Please design one end fitting that suits both levelling rods of a robot arm. It is welded to the rod's tube, which is 30 mm square on one rod and 25 mm on the other, and it swings on a 20 mm pin.

- Bearings: two 6004 side by side, sealed on both faces, 20 x 42 x 12 mm each, held by a 42 mm bore circlip (groove 44.5 x 1.85 mm).
- Room along the pin: from the middle of the fitting, a fixed lever's face lies 18 mm to one side and the pin's head 17 mm to the other.
- Load: 12.6 kN along the rod, either way, when a stop is hit.
- The distance between a rod's two pins must match its arm closely after welding.

Oil mist and dust are normal. Quantity: 1,200 a year.

Welding pulls a rod out of true, so the bearing seat can't be finished beforehand. The eye is milled from S235 flat bar, rough-bored, welded on, and only then bored to the arm's centre distance. S235 welds without trouble.

The width is 32 mm: 24 mm for the bearings, a 3 mm lip behind them, and 5 mm in front for the circlip and the metal that backs it. That leaves 2 mm to the lever and 1 mm to the pin's head.

Outside, the eye is 54 mm across, so 6 mm stands round the bearings. At 12.6 kN the mean stress there is about 12,600 / (2 x 6 x 29) = 36 MPa.

The bearings are the weak spot. A 6004 is rated for 5 kN at rest, so 12.6 kN is a quarter more than the pair's 10 and may dent the races. After such a hit they must be checked, and changed if they run rough.

The shank is 30 mm wide and ends 45 mm from the pin. It matches the larger tube, and the smaller one leaves a ledge for the weld, 2.5 mm on two sides and 3.5 mm on the other two. Radii of 14 mm lead the shank into the ring.

CAD program (build123d, mm):

```python
"""Rod eye."""

from collections import namedtuple
from build123d import *

STOCK = 3
LEAD_IN = 0.6
PITCH = {3: 0.5, 4: 0.7, 5: 0.8, 6: 1, 8: 1.25, 10: 1.5, 12: 1.75, 16: 2}
TAP_DRILL = {3: 2.5, 4: 3.3, 5: 4.2, 6: 5, 8: 6.8, 10: 8.5, 12: 10.2, 16: 14}
Bearing = namedtuple("Bearing", "number bore od width inner groove slot clip")  # with its DIN 472 circlip
B6004 = Bearing(number=6004, bore=20, od=42, width=12, inner=27, groove=44.5, slot=1.85, clip=1.75)
SHOULDER_T, SHOULDER_STEP = 3, 6  # the lip that a bearing rests on: thickness, and how much narrower than the bore
EYE_D = 54
EYE_W = 32
EYE_REACH = 45
EYE_BLEND = 14
REAR_TUBE = (30, 3, 6)
LOW = (Align.CENTER, Align.CENTER, Align.MIN)
HIGH = (Align.CENTER, Align.CENTER, Align.MAX)
Pad = namedtuple("Pad", "name face size inner", defaults=(0,))  # a milled flat: a diameter, or length and width
Bore = namedtuple("Bore", "name face steps cored grooves", defaults=(0, ()))  # steps: diameter, depth, and whether it is a fit
Holes = namedtuple("Holes", "name face spots kind d depth through pitch", defaults=(False, None))  # kind: drill, tap, ream or spot
Slot = namedtuple("Slot", "name face start end width depth")  # straight, with round ends


def level(z, x=0, y=0, up=1):
    return Plane((x, y, z), (1, 0, 0), (0, 0, up))


def outline(points, plane=Plane.XY):
    """A polygon; a third number rounds that corner."""
    turning = sum(a[0] * b[1] - b[0] * a[1] for a, b in zip(points, [*points[1:], points[0]]))
    with BuildSketch(plane) as sketch:
        Polygon(*[p[:2] for p in (points if turning > 0 else points[::-1])], align=None)
        for x, y, radius in [p for p in points if len(p) > 2]:
            fillet(sketch.vertices().sort_by_distance((x, y, 0))[0], radius)
    return sketch.sketch


def rounded_rectangle(plane, size, radius):
    with BuildSketch(plane) as sketch:
        RectangleRounded(*size, radius)
    return sketch.sketch


def turned(profile, at=Plane.XY, mode=Mode.ADD):
    """Revolves a profile of radius and height about the z of a plane."""
    revolve(outline(profile, Plane(at.origin, at.x_dir, -at.y_dir)), Axis(at.origin, at.z_dir), mode=mode)


def sleeve(bore, od, z0, z1, edge=0.0):
    """The profile of a ring with broken edges."""
    r, R = bore / 2, od / 2
    return [(r + edge, z0), (R - edge, z0), (R, z0 + edge), (R, z1 - edge), (R - edge, z1), (r + edge, z1), (r, z1 - edge), (r, z0 + edge)] if edge else [(r, z0), (R, z0), (R, z1), (r, z1)]


def tap_drill(holes):
    return holes.d - holes.pitch if holes.pitch else TAP_DRILL[holes.d]


def drill_depth(holes):
    """Blind holes go on under the thread or the reamed length."""
    if holes.through or holes.kind in ("drill", "spot"):
        return holes.depth
    return holes.depth + (2 * (holes.pitch or PITCH[holes.d]) if holes.kind == "tap" else 1)


def removed(f):
    """The metal that one machined feature takes away."""
    with BuildPart() as cut:
        if isinstance(f, Pad) and isinstance(f.size, tuple):
            extrude(rounded_rectangle(f.face, f.size, min(10, min(f.size) / 2.2)), 3 * STOCK)
        elif isinstance(f, Pad):
            turned(sleeve(f.inner, f.size, 0, 3 * STOCK), f.face)
        elif isinstance(f, Bore):
            profile, top = [(0, 0)], 0
            for d, depth, fit in f.steps:
                profile += ([(d / 2 + LEAD_IN, -top), (d / 2, -top - LEAD_IN)] if fit else [(d / 2, -top)]) + [(d / 2, -depth)]
                top = depth
            turned([*profile, (0, -top)], f.face)
            for d, depth, width in f.grooves:
                turned(sleeve(0, d, -depth, width - depth), f.face)
        elif isinstance(f, Slot):
            with BuildSketch(f.face):
                SlotCenterPoint([(a + b) / 2 for a, b in zip(f.start, f.end)], f.end, f.width)
            extrude(amount=f.depth, dir=-f.face.z_dir)
        else:
            Cylinder(f.d / 2, f.depth, align=HIGH)
            if f.kind in ("tap", "ream") and not f.through:
                Cylinder((tap_drill(f) if f.kind == "tap" else f.d - 0.2) / 2, drill_depth(f), align=HIGH)
            if f.kind == "spot":
                Cylinder(f.d / 2, STOCK, align=LOW)
    return [f.face.location * Pos(*spot) * cut.part for spot in f.spots] if isinstance(f, Holes) else [cut.part]


def machine(*features):
    """Takes faces, bores, slots and holes off the piece that is being built."""
    for kinds in ((Pad,), (Bore, Slot), (Holes,)):
        if cuts := [cut for f in features if isinstance(f, kinds) for cut in removed(f)]:
            add(cuts, mode=Mode.SUBTRACT)


def bearing_seat(bearing, face, width, span, name):
    """A bore with a lip at its far end, and a circlip's groove in front of the bearings."""
    depth = width - SHOULDER_T
    return Bore(name, face, [(bearing.od, depth, True), (bearing.od - SHOULDER_STEP, width, False)], 0, [(bearing.groove, depth - span, bearing.slot)])


EYE_SEAT = bearing_seat(B6004, level(EYE_W / 2), EYE_W, 2 * B6004.width, "bearings")


def eye_outline():
    with BuildSketch() as eye:
        Circle(EYE_D / 2)
        Rectangle(EYE_REACH, REAR_TUBE[0], align=(Align.MIN, Align.CENTER))
        fillet([v for v in eye.vertices() if 0 < v.X < EYE_D / 2], EYE_BLEND)
    return eye.sketch


with BuildPart() as eye:
    extrude(eye_outline(), EYE_W / 2, both=True)
    machine(EYE_SEAT)

result = eye.part
```
